Two equal plates form the rocker that a cam lifts to close a circuit breaker. A latch then props one of them.

Front view, breaker closed, measured from the rocker's axis:

- Shaft seat 20 mm. Pin ends of 8 mm for the cam roller at 41 mm, 159°, and for the link at 69.5 mm, 139°.
- Latch roller, 14 mm across, centred 75.3 mm left and 9.6 mm up. It carries about 1.7 kN (estimate) on 4 mm of width.
- Opening turns the rocker 42° anticlockwise. The plate must then hold the latch roller's centre 87 mm from the axis.
- About 2° past closed, a pillar's flat stops the rocker. It lies parallel to the line from axis to link pin, 15 mm to its clockwise side.
- Keep clear of a 25.4 mm round spacer, 41.2 mm left and 40.5 mm down.
- Both plates share the forces: cam 7 kN, link 9 kN (estimates).
- 1,000 a year.

The latch's small roller decides the steel. On 4 mm of width it presses with 0.418 x √(1,700 x 210,000 / (4 x 7)), about 1,500 N/mm², so the plate is milled from 16MnCr5 and case-hardened.

- The corner lies 80 mm out at 168°, and a level flat runs 16 mm inward from it. The roller stands under the flat, 3 mm inside the corner.
- From the corner, the rim follows an arc of 80 mm radius through 40°. With the roller's own 7 mm, this holds the latch at 87 mm while the breaker is open.
- The edge towards the pillar is straight, so that it meets the flat squarely.
- The underside passes the round spacer with 3 mm to spare when the rocker is down.
- At 4.76 mm thick, each plate takes half the link's force on its pin hole: 4,500 / (8 x 4.76) = 118 N/mm².

Both plates have the same outline, although only one meets the latch.

CAD program (OpenSCAD, mm):

```openscad
// Rocker cheek. Its corner rests on the latch's roller; its rim holds the latch aside while the breaker is open.

$fn = 96;

eps = 0.01;
T5 = 4.76;
ROLLER_ARM = 41;
ROLLER_ANGLE = 159;
LINK_ARM = 69.5;
LINK_ARM_ANGLE = 139;
SECTOR_R = 80;
SECTOR_ANGLE = 168;
ROCKER_EDGE = 15;
STUD_SEAT = 8;
ROCKER_SEAT = 20;

function polar(radius, angle) = radius * [cos(angle), sin(angle)];

corner = polar(SECTOR_R, SECTOR_ANGLE);
shoulder = polar(ROCKER_EDGE, LINK_ARM_ANGLE - 90);
crest_angle = LINK_ARM_ANGLE - asin(ROCKER_EDGE / SECTOR_R);
rim_steps = 48;

// The outline with its sharp inside corners rounded, as an end mill leaves them.
module blended(radius = 3.5) {
    offset(r = -radius) offset(delta = radius) children();
}

// Through holes along z.
module holes(diameter, places) {
    for (p = places)
        translate([p[0], p[1], -eps])
            cylinder(d = diameter, h = T5 + 2 * eps);
}

module face() {
    polygon(concat(
        [for (i = [0 : rim_steps])
            polar(SECTOR_R, crest_angle + (SECTOR_ANGLE - crest_angle) * i / rim_steps)],
        [corner + [16, 0], [-52, 13.5], [-40, 3], [-5, -14], shoulder]
    ));
    circle(16);
}

module cheek() {
    difference() {
        linear_extrude(T5) blended() face();
        holes(ROCKER_SEAT, [[0, 0]]);
        holes(STUD_SEAT, [polar(ROLLER_ARM, ROLLER_ANGLE), polar(LINK_ARM, LINK_ARM_ANGLE)]);
    }
}

cheek();
```
